A 12 mm round rod slides 50 mm to and fro above a flat table, and this part on it carries a push finger for steel bushes. The rod's axis lies 55 mm above the table. The finger's axis must be parallel to it, straight above, 93 mm from the table. The finger is 15 mm across and has an M6 thread in its end. An air cylinder drives the rod with 188 N, but nothing stops the rod from turning; the part has to see to that. Beside the rod's axis, 15 mm are free to the front and 31 mm to the rear. Nothing may rise more than 125 mm above the table. Expect oil and chips, and an order for three a year.

The rod would let the finger swing aside, and a separate guide would cost more parts. So the block reaches down until its flat foot, 24 mm wide, runs 0.2 mm above the table. If the rod turns by about 1 degree, a corner touches down, and the finger has then moved only 0.7 mm sideways.

The block is milled all round from S235: 20 mm along the rod, 24 mm wide and 103.8 mm high. That leaves 3 mm of air at the front. The rod goes through a 12 mm bore and is held by an M6 set screw from the front. An M6 cap screw with a sunk head holds the finger from behind.

The finger pushes 38 mm above the rod, so the block bends with 188 × 38 = 7.1 N m. Beside the bore 12 × 20 mm remain, or 800 mm³, and the stress is 9 MPa.

The model, in FreeCAD:

```python
"""Push block."""

import FreeCAD as App
import Part
from FreeCAD import Vector

RIGHT = Vector(1, 0, 0)
FRONT = Vector(0, -1, 0)
CLEARANCE = {3: 3.4, 4: 4.5, 5: 5.5, 6: 6.6, 8: 9, 10: 11}
COUNTERBORE = {4: 8, 5: 10, 6: 11, 8: 15}
LEAD_IN = 0.8  # chamfer at the mouth of a seat

SPINDLE_Y, SPINDLE_Z = 190, 1090
TABLE = App.BoundBox(545, 10, 985, 989, 286, 997)
PUSH_Z = 1052
PUSH_ROD_D = 12
PUSH_BLOCK = App.BoundBox(678, SPINDLE_Y - 12, TABLE.ZMax + 0.2, 698, SPINDLE_Y + 12, SPINDLE_Z + 11)
PUSH_NOSE_SCREW = dict(d=6, length=25, way=RIGHT, point=Vector(PUSH_BLOCK.XMax - 6.5, SPINDLE_Y, SPINDLE_Z), sunk=7)


def block(room):
    """The room as a solid."""
    return Part.makeBox(room.XLength, room.YLength, room.ZLength, Vector(room.XMin, room.YMin, room.ZMin))


def hole(d, point, way, depth):
    """Hole into a face that looks that way."""
    return Part.makeCylinder(d / 2, depth, point, way * -1)


def seat(d, point, way, depth):
    """The bore for a bearing, bush or rod, with its lead-in."""
    lead_in = Part.makeCone(d / 2 + LEAD_IN, d / 2, LEAD_IN, point, way * -1)
    return hole(d, point, way, depth).fuse(lead_in)


def clear(d, length, way, point, sunk):
    """Clearance hole and counterbore for this screw."""
    shank = hole(CLEARANCE[d], point, way, length)
    return shank.fuse(hole(COUNTERBORE[d], point, way * -1, sunk))


b = PUSH_BLOCK
piece = block(b)
piece = piece.cut(seat(PUSH_ROD_D, Vector(b.XMax, SPINDLE_Y, PUSH_Z), RIGHT, b.XLength))
piece = piece.cut(hole(6, Vector(b.Center.x, b.YMin, PUSH_Z), FRONT, b.YLength / 2))
piece = piece.cut(clear(**PUSH_NOSE_SCREW))
piece = piece.removeSplitter()

# The lower front left corner is the piece's origin.
result = piece.translated(Vector(-b.XMin, -b.YMin, -b.ZMin))
Part.show(result)
```
